This part keeps the round glass pane in the door of a vacuum chamber, from outside. Sizes are in mm, from the window's axis and the door's front face.

- Door: brushed 5083 aluminium with a 150 opening, which must stay clear. A recess, 180 across and 14.2 deep, takes the glass. Six M4 threads, 9.5 deep, are evenly spaced on a 188 circle.
- In the recess: a pane 174 x 12, and in front of it a PTFE cushion, 178.4 outside, 152 inside and 1.5 thick.
- Load: a 4 mm rubber cord behind the pane, 158 in mean diameter and squeezed 20%, pushes pane and cushion outward. The cushion must be held level with the door's face. Air pressure pushes the pane inward, away from this part.
- Tightening the screws hard must not clamp the glass harder.
- Hands and cloths pass over it, at 5 to 80 °C.
- 100 a year.

A flat ring does this job. It lies metal to metal on the door, so the depth of the recess sets the squeeze on the rubber, and extra torque on the screws never reaches the glass.

The bore is 150 mm, like the door's opening, so the ring takes nothing from the view. It overlaps the glass by (174 - 150)/2 = 12 mm all round, with the cushion between. The outside is 205 mm, which covers the recess and leaves 3 mm of flat face beyond the screw heads.

The six M4 screws are countersunk, so that no head catches a cloth. That sets the thickness: each countersink goes 2.2 mm deep and leaves a land of 1.8 mm in 4 mm sheet. In 3 mm only 0.8 would remain. A 1 mm chamfer breaks the outer rim.

I cut the ring by laser from 5083 sheet, then skim its edges and countersink it on the mill. Brushed, it matches the door.

The part in CadQuery (millimetres):

```python
"""Window ring."""

import cadquery as cq

CLEAR = {4: 4.5, 5: 5.5, 6: 6.6, 8: 9}
COUNTERSINK = {4: 8.96, 5: 11.2}  # ISO 10642
WINDOW_D, RING_D, RING_T, RING_CHAMFER, RING_CIRCLE, RING_COUNT = 150, 205, 4, 1, 188, 6

ring = (
    cq.Workplane("XY")
    .circle(RING_D / 2)
    .extrude(RING_T)
    .faces(">Z")
    .edges()
    .chamfer(RING_CHAMFER)
    .faces(">Z")
    .workplane()
    .hole(WINDOW_D)
    .faces(">Z")
    .workplane(origin=(0, 0, RING_T))
    .polarArray(RING_CIRCLE / 2, 90, 360, RING_COUNT)
    .cskHole(CLEAR[4], COUNTERSINK[4], 90)
)

result = ring
```
